This housing holds, cools and protects a resin-filled ATV regulator rectifier; 200,000 a year. Datum: frame face, midway between the frame bolts; x towards the plugs, z away from the frame.

- Frame: two M6 flange bolts at y ±39.5, 12 N m, flange 14, 10 mm socket spanner.
- Power stage: needs a flat 48 x 77 at z = 8, centred, notched round the bolts. It loses 44 W; air is still, at 40 °C; the housing may reach 135 °C.
- Its board: three M3 x 8 screws at (0, ±22) and (29, 0), seated at z = 6.9, 6.4 of thread entering.
- Two sockets leave at +x, y ±21.7. Each hooks over a 30 mm rib at x = 34.75, crest z = 19.5, and pulls 100 N.
- Cover: 1.5 thick, 89 wide, flush with the frame face.
- Earthing screw: M4, back wall, z = 14.5; 9 mm washer sunk outside, 12 mm square nut plate inside must not turn.

Stay within x -56 to 40, 120 wide, 45 high.

Still air and 44 W set the shape. Twelve fins, up to 26 mm above an 11 mm deck, give about 550 cm² in all. At an assumed 9 W/m²K that is 2 K/W, so the housing reaches 128 °C.

Die casting in A380 forms fins, room and bosses in one shot, which suits this volume. Only the land, seats and threads are machined. Ten posts give the ejectors something to push on. The two middle ones also take M3 holes, which end at z = 15.4 and would otherwise break through the deck.

Three fins are short, to clear the spanner. The bolt bosses are solid, so bolt load bypasses the room. The floor is 3 mm thick under the land. The room goes deeper at the front, for the sockets, and in a slot at the back, whose cheeks keep the nut plate from turning. A slide forms the rear recess and leaves a 3.8 mm wall to clamp.

CAD program (build123d, mm):

```python
"""Housing."""

from functools import cache
from math import radians, tan
from build123d import *

HEIGHT, BACK, FRONT, WIDTH, DECK = 37, -44, 39, 107, 11
CORNER_R, LUG_PROUD, BACK_LUG, FRONT_LUG = 5, 0.5, 9.5, 6.5
DRAFT, CORE_DRAFT = 1, 1.5
LEAN, CORE_LEAN = tan(radians(DRAFT)), tan(radians(CORE_DRAFT))
BOLT_PITCH, BOLT_HOLE, BOLT_CHAMFER = 79, 7.4, 0.4  # clearance for two M6 frame bolts
BOLTS = [(0, side * BOLT_PITCH / 2) for side in (1, -1)]
GROOVE_Y, GROOVE_WIDTH, GROOVE_FLOOR, GROOVE_END, GROOVE_DRAFT = 48.6, 1.8, 6, 3.6, 3  # cores the thick rim, clear of the bolt heads
FIN_PITCH, FIN_TIP, FIN_CORNER_R, FIN_EDGE_R, ROOT_R = 8, 1.7, 2, 0.7, 0.8
FULL_FIN, END_FIN, FRONT_FIN_TOP, BACK_FIN_TOP = WIDTH - 2 * LEAN * GROOVE_FLOOR, 99, 28.5, 29.5
POST_D, POST_Y, MIDDLE_POST_Y = 5, 42.5, 22
FINS = [  # x, length at the root, top, y of its pair of ejector posts
    (FRONT - LEAN * FRONT_FIN_TOP - FIN_TIP / 2, END_FIN, FRONT_FIN_TOP, None),
    (31, FULL_FIN, 32.5, POST_Y),
    (3 * FIN_PITCH, FULL_FIN, 35.5, None),
    (2 * FIN_PITCH, FULL_FIN, HEIGHT, POST_Y),
    (FIN_PITCH, 67, HEIGHT, None),
    (0, 57, HEIGHT, MIDDLE_POST_Y),
    (-FIN_PITCH, 61, HEIGHT, None),
    (-2 * FIN_PITCH, FULL_FIN, HEIGHT, POST_Y),
    (-3 * FIN_PITCH, FULL_FIN, 36.5, None),
    (-31, FULL_FIN, 35, None),
    (-37, FULL_FIN, 32.5, POST_Y),
    (BACK + LEAN * BACK_FIN_TOP + FIN_TIP / 2, END_FIN, BACK_FIN_TOP, None)]
HOOD_WIDTH, HOOD_TOP = 87, 27  # over the sockets, between the first three fins
HUMP_FOOT, HUMP_CREST, HUMP_TOP = 62, 21, 24  # over the screw, between the last three fins
TIE_WIDTH, TIE_TOP = 6.2, 26  # webs fill the slits beside the last posts
SCREW_Z, RECESS_D, RECESS_DRAFT = 14.5, 12.5, 5
PLATE_BACK, PLATE_WIDTH, PLATE_T, PLATE_PLAY = -37.5, 89, 1.5, 0.3
PLATE_R = 3
BOSS_R = 6.7
BOSS_BLEND = 4
BOND_LINE, PIP_D, PIP_XS, PIP_Y = 0.15, 1.5, (-32, -14, 14, 34), 43.6  # the plate lies flush on pips, in a bead of adhesive
WELL_WIDTH = 82
WELL_FLOOR = 24.5
ROOM_BACK, ROOM_FRONT, ROOM_WIDTH, ROOM_R, ROOM_BOSS_R, FLOOR, WELL_BACK = -35.5, 25, 85, 2, 8.7, 8.5, 26.5
SLOT_FRONT, SLOT_FLOOR, SLOT_MOUTH, SLOT_END, CHEEK_T, CHEEK_PLAY = -31.2, 21.5, 54, 22, 2, 0.3  # takes the earth bracket
SEAT_X, SEAT_WALL, SCREW_HOLE = ROOM_BACK + CORE_LEAN * (SCREW_Z - PLATE_T), 3.8, 5.2  # the wall that the screw clamps
LAND_LENGTH, LAND_WIDTH, LAND_R, LAND_Z, LAND_NOTCH_Y = 48, 77, 3, 8, 27.5  # milled flat under the phase plates
NOTCH_R, NOTCH_BLEND = 10, 2  # land, pad, plates and board clear the bosses
STOP_T, STOP_LENGTH, STOP_H = 1.8, 30, 5  # a rib in the well, which each socket straddles
BOARD_SEAT = 6.2
BOARD_SEAT_R = 2.4
TAP_D = 3
TAP_DEPTH = 7.2
TAP_DRILL = 2.5
DRILL_DEPTH = 8.5
BOARD_SCREWS = [(0, MIDDLE_POST_Y), (0, -MIDDLE_POST_Y), (29, 0)]
PAD_T = 0.3
COPPER_T = 0.8
SEAT_H = PAD_T + COPPER_T
SOCKET_X = 40.5
SOCKET_Y = 21.7
FLANGE_T = 4.5
SHELF_BACK = -8.5
STANDOFF_T = 1.5
STOP_X = SOCKET_X + (SHELF_BACK + STANDOFF_T - FLANGE_T) / 2
BRACKET_WIDTH = 12
CHEEK_Y = BRACKET_WIDTH / 2 + CHEEK_PLAY + CORE_LEAN * (SLOT_FLOOR - FLOOR)


def span(x0, x1, width, y=0):
    """Adds a rectangle from x0 to x1 to the open sketch."""
    with Locations(((x0 + x1) / 2, y)):
        Rectangle(x1 - x0, width)


def notched(back, front, width, corner_r, notch_r, blend_r, notch_y=BOLT_PITCH / 2):
    """A rounded rectangle with a notch round each bolt boss."""
    with BuildSketch() as outline:
        span(back, front, width)
        fillet(outline.vertices(), corner_r)
        with Locations(*[(0, side * (notch_y + BOLT_PITCH / 2)) for side in (1, -1)]):
            SlotCenterToCenter(BOLT_PITCH, 2 * notch_r, rotation=90, mode=Mode.SUBTRACT)
        fillet([v for v in outline.vertices() if abs(v.X) < notch_r + 0.1 and abs(v.Y) > width / 2 - 0.1], blend_r)
    return outline.sketch


def land_outline(over=0):
    return notched(-LAND_LENGTH / 2 - over, LAND_LENGTH / 2 + over, LAND_WIDTH + 2 * over,
                   LAND_R + over, NOTCH_R - over, NOTCH_BLEND + over, LAND_NOTCH_Y)


def fin(x, length, top):
    """One tapered fin, with round edges."""
    with BuildPart() as part:
        with BuildSketch(Plane.XY.offset(GROOVE_FLOOR)), Locations((x, 0)):
            Rectangle(FIN_TIP + 2 * LEAN * (top - GROOVE_FLOOR), length)
        extrude(amount=top - GROOVE_FLOOR, taper=DRAFT)
        fillet(part.edges().filter_by(Axis.X).group_by(Axis.Z)[-1], FIN_CORNER_R)
        flanks = part.faces().sort_by(SortBy.AREA)[-2:]
        fillet([e for e in flanks.edges() if e.center().Z > DECK + 1], FIN_EDGE_R)
    return part.part


@cache
def housing_body():
    """The outside of the housing, before it is hollowed."""
    fins = [fin(x, length, top) for x, length, top, _ in FINS]
    with BuildPart() as body:
        # The deck starts oversize, so that the root fillets run out through the sides
        with BuildSketch():
            span(BACK - CORNER_R, FRONT + CORNER_R, WIDTH + 2 * CORNER_R)
        extrude(amount=DECK)
        deck_rim = body.edges()
        add(fins)
        for x, _, top, post_y in FINS:
            if post_y:
                with BuildSketch(Plane.XY.offset(DECK)), Locations((x, post_y), (x, -post_y)):
                    Circle(POST_D / 2 + LEAN * (top - DECK))
                extrude(amount=top - DECK, taper=DRAFT)
        # Hood over the sockets, and ties at the last posts
        for x0, x1, width, ys, top in ((FINS[2][0], FINS[0][0], HOOD_WIDTH, [0], HOOD_TOP),
                                       (FINS[-1][0], FINS[-3][0], TIE_WIDTH, [POST_Y, -POST_Y], TIE_TOP)):
            with BuildSketch(Plane.XY.offset(DECK)):
                for y in ys:
                    span(x0, x1, width, y)
            extrude(amount=top - DECK, taper=DRAFT)
        fillet(body.edges().filter_by_position(Axis.Z, DECK - 0.01, DECK + 0.01) - deck_rim, ROOT_R)
        # A groove along each side, which the long fins cross as ribs
        with BuildSketch(Plane.XY.offset(GROOVE_FLOOR)):
            for side in (1, -1):
                span(BACK + GROOVE_END, FRONT - GROOVE_END, GROOVE_WIDTH, side * GROOVE_Y)
        extrude(amount=DECK + ROOT_R - GROOVE_FLOOR, taper=-GROOVE_DRAFT, mode=Mode.SUBTRACT)
        add(fins)
        # Hump over the screw
        with BuildSketch(Plane.YZ.offset(FINS[-1][0])):
            Polygon((-HUMP_FOOT / 2, DECK), (HUMP_FOOT / 2, DECK), (HUMP_CREST / 2, HUMP_TOP), (-HUMP_CREST / 2, HUMP_TOP), align=None)
        extrude(amount=FINS[-3][0] - FINS[-1][0])
        # Drafted sides, with a lug at each corner
        with BuildSketch() as plan:
            span(BACK, FRONT, WIDTH + 2 * LUG_PROUD)
            fillet(plan.vertices(), CORNER_R)
            with Locations(*[((BACK + BACK_LUG + FRONT - FRONT_LUG) / 2, side * (WIDTH / 2 + 1)) for side in (1, -1)]):
                Rectangle(FRONT - FRONT_LUG - BACK - BACK_LUG, 2, mode=Mode.SUBTRACT)
        extrude(amount=HEIGHT, taper=DRAFT, mode=Mode.INTERSECT)
    return body.part


@cache
def housing_room(land_z=LAND_Z):
    """The hollow under the plate; it runs out through the front."""
    past = FRONT + 2 * CORNER_R
    outline, land = notched(ROOM_BACK, ROOM_FRONT, ROOM_WIDTH, ROOM_R, ROOM_BOSS_R, ROOM_R), land_outline()
    with BuildPart() as room:
        with BuildSketch(Plane.XY.offset(PLATE_T)):
            add(outline)
            span(ROOM_FRONT - 2 * ROOM_R, past, WELL_WIDTH)
        extrude(amount=FLOOR - PLATE_T, taper=CORE_DRAFT)
        # Well for the sockets
        with BuildSketch(Plane.XY.offset(PLATE_T)) as well:
            span(WELL_BACK, past, WELL_WIDTH)
            fillet(well.vertices(), ROOM_R)
        extrude(amount=WELL_FLOOR - PLATE_T, taper=CORE_DRAFT)
        fillet(room.edges().group_by(Axis.Z)[-1], ROOT_R)
        # Slot for the bracket, with a cheek at each side of its head
        for z, width in ((FLOOR, SLOT_MOUTH), (SLOT_FLOOR, SLOT_END)):
            with BuildSketch(Plane.XY.offset(z)):
                span(ROOM_BACK + CORE_LEAN * (z - PLATE_T), SLOT_FRONT - CORE_LEAN * (z - FLOOR), width)
        loft(ruled=True)
        with BuildSketch(Plane.XY.offset(FLOOR)):
            for side in (1, -1):
                span(ROOM_BACK - 1, SLOT_FRONT + 1, CHEEK_T, side * (CHEEK_Y + CHEEK_T / 2))
        extrude(amount=SLOT_FLOOR - FLOOR, taper=-CORE_DRAFT, mode=Mode.SUBTRACT)
        # Land, seats for the board, and stops for the sockets
        extrude(Pos(Z=land_z) * land, FLOOR - land_z, mode=Mode.SUBTRACT)
        with BuildSketch(Plane.XY.offset(land_z - SEAT_H)), Locations(*BOARD_SCREWS):
            RectangleRounded(BOARD_SEAT, BOARD_SEAT, BOARD_SEAT_R)
        extrude(amount=WELL_FLOOR, taper=-CORE_DRAFT, mode=Mode.SUBTRACT)
        with BuildSketch(Plane.XY.offset(WELL_FLOOR - STOP_H)), Locations((STOP_X, SOCKET_Y), (STOP_X, -SOCKET_Y)):
            Rectangle(STOP_T, STOP_LENGTH)
        extrude(amount=STOP_H, taper=-CORE_DRAFT, mode=Mode.SUBTRACT)
    return room.part


def plate_seat():
    """The step in the rim that takes the plate flush."""
    outline = notched(PLATE_BACK - PLATE_PLAY, FRONT + 2 * CORNER_R, PLATE_WIDTH + 2 * PLATE_PLAY,
                      PLATE_R + PLATE_PLAY, BOSS_R - PLATE_PLAY, BOSS_BLEND + PLATE_PLAY)
    with BuildPart() as seat:
        extrude(outline, PLATE_T + BOND_LINE)
        with BuildSketch(Plane.XY.offset(PLATE_T)), Locations(*[(x, side * PIP_Y) for x in PIP_XS for side in (1, -1)]):
            Circle(PIP_D / 2)
        extrude(amount=BOND_LINE, mode=Mode.SUBTRACT)
    return seat.part


def screw_recess(past=1):
    """The round recess in the back wall and the screw's hole, square to the wall's inside."""
    seat, depth = Plane((SEAT_X, 0, SCREW_Z), z_dir=(-1, 0, CORE_LEAN)), SEAT_X - SEAT_WALL - BACK
    with BuildPart() as recess:
        with BuildSketch(seat):
            Circle(SCREW_HOLE / 2)
        extrude(amount=SEAT_WALL, taper=-RECESS_DRAFT)
        with BuildSketch(seat.offset(SEAT_WALL)):
            Circle(RECESS_D / 2 - depth * tan(radians(RECESS_DRAFT)))
        extrude(amount=depth + past, taper=-RECESS_DRAFT)
    return recess.part


def bolt_holes():
    with BuildPart() as holes, Locations(*BOLTS):
        Cone(BOLT_HOLE / 2, BOLT_HOLE / 2 + CORE_LEAN * DECK, DECK, align=(Align.CENTER, Align.CENTER, Align.MIN))
    return holes.part


def bolt_chamfers():
    with BuildPart() as chamfers, Locations(*BOLTS):
        Cone(BOLT_HOLE / 2 + BOLT_CHAMFER, BOLT_HOLE / 2 - BOLT_CHAMFER, 2 * BOLT_CHAMFER, align=(Align.CENTER, Align.CENTER, Align.MIN))
    return chamfers.part


body, hollows = housing_body(), [housing_room(), plate_seat(), screw_recess(), bolt_holes(), bolt_chamfers()]
with BuildPart() as housing:
    add(body)
    add(hollows, mode=Mode.SUBTRACT)
    # Tapped holes for the board's screws
    for diameter, depth in ((TAP_D, TAP_DEPTH), (TAP_DRILL, DRILL_DEPTH)):
        with BuildSketch(Plane.XY.offset(LAND_Z - SEAT_H)), Locations(*BOARD_SCREWS):
            Circle(diameter / 2)
        extrude(amount=depth, mode=Mode.SUBTRACT)

result = housing.part
```
